- Carries the turning flask of a rotary evaporator and leads its vapour through the hollow drive shaft to the condenser. 1,500 a year.
- Datum: the step in the shaft's bore; plus is toward the flask.
- Shaft: 20 mm bore behind the step, 23.6 mm from 0 to +20. A rubber ring of 1.5 mm cord lies on the step.
- A rubber ring at +21, 22.6 mm bore, is squeezed on to the tube to drive it.
- Flask socket: NS 29/32, wide end at +43.
- The flask's clip grips a 23 mm neck and needs a shoulder at +38.
- An ejector nut of 33 mm bore must pass over the tube to reach the flask.
- A seal lip of 19.8 mm bore runs on the tube from -82 to -90. The condenser's arm starts at -96.
- A 4 mm feed tube runs through the inside.
- Load: 13 N at +189, at 15 degrees or steeper, 200 rpm. Vacuum 15 mbar; ethanol, acetone, dichloromethane. Washed by hand.

Everything the vapour touches must stand three solvents and come out for washing, so the tube is borosilicate glass. It is tooled on a glass lathe and annealed. Only the cone and the shank are ground, the shank over its whole length, since it must slide into the shaft as well as turn in the seal.

The shank is the weak place. It is 19.9 mm outside to slide into the shaft, with a 15.9 mm bore that leaves room round the feed tube. At the flattest angle the flask bends it at the shaft's step with 13 N x 189 mm x cos 15 = 2.4 N m. Over 458 mm3 that is 5 MPa, against about 7 that I allow for glass.

Ahead of the step the tube widens to 23 mm. That shoulder rests on the rubber ring, because under vacuum the air pushes the tube inward with 0.1 N/mm2 x 311 mm2 = 31 N.

The collar is 32 mm across. It gives the clip a 4.5 mm ledge and still passes the ejector nut with 0.5 mm each side. The tube ends 36 mm inside the condenser's arm, well past the seal.

The part in FreeCAD (millimetres):

```python
"""Vapour tube. The datum, the step in the shaft's bore, is at z = 70; plus z is toward the flask."""

import math
import FreeCAD as App
import Part
from FreeCAD import Vector

SHAFT_BORE = 20
TUBE_STOP = 70
TUBE_D = SHAFT_BORE - 0.1
TUBE_NECK = 23
TUBE_END = -62
NS_D, NS_L, NS_Z = 29.2, 32, 113  # NS 29/32, taper 1:10
CLIP_Z = 113.5
CLIP_GAP = 11


def corners(points):
    """(radius, z), (radius, z, rounding) for a rounded corner: as a chain of (end, arc's middle or None)."""
    chain = []
    for k, p in enumerate(points):
        here = Vector(p[0], 0, p[1])
        if len(p) == 3:
            a, b = [(Vector(q[0], 0, q[1]) - here).normalize() for q in (points[k - 1], points[(k + 1) % len(points)])]
            half = a.getAngle(b) / 2
            reach = p[2] / math.tan(half)
            middle = here + (a + b).normalize() * (p[2] / math.sin(half) - p[2])
            chain += [(here + a * reach, None), (here + b * reach, middle)]
        else:
            chain.append((here, None))
    return chain


def half_section(points):
    """Half a section, (radius, z), ready to revolve."""
    chain = corners(points)
    edges = []
    for (a, _), (b, mid) in zip(chain[-1:] + chain, chain):
        curve = Part.LineSegment(a, b) if mid is None else Part.Arc(a, mid, b)
        edges.append(curve.toShape())
    return Part.Face(Part.Wire(edges))


def turned(profile):
    """The solid between a profile and the z axis."""
    face = half_section([(0, profile[0][1]), *profile, (0, profile[-1][1])])
    return face.revolve(Vector(0, 0, 0), Vector(0, 0, 1), 360)


r, neck, end, collar = TUBE_D / 2, TUBE_NECK / 2, NS_Z + NS_L, CLIP_Z - CLIP_GAP / 2

outside = [
    (r, TUBE_END),
    (r, TUBE_STOP + 1.1),
    (neck, TUBE_STOP + 1.4),
    (neck, collar),
    (16, collar + 0.2, 1.5),
    (16, NS_Z - 1, 1),
    (NS_D / 2, NS_Z),
    ((NS_D - NS_L / 10) / 2, end),
]
room = [
    (r - 2, TUBE_END - 1),
    (r - 2, TUBE_STOP + 2),
    (neck - 2.5, TUBE_STOP + 6),
    (neck - 2.5, NS_Z - 4),
    (12, NS_Z + 1, 3),
    (10.6, end + 1),
]

result = turned(outside).cut(turned(room))
Part.show(result)
```
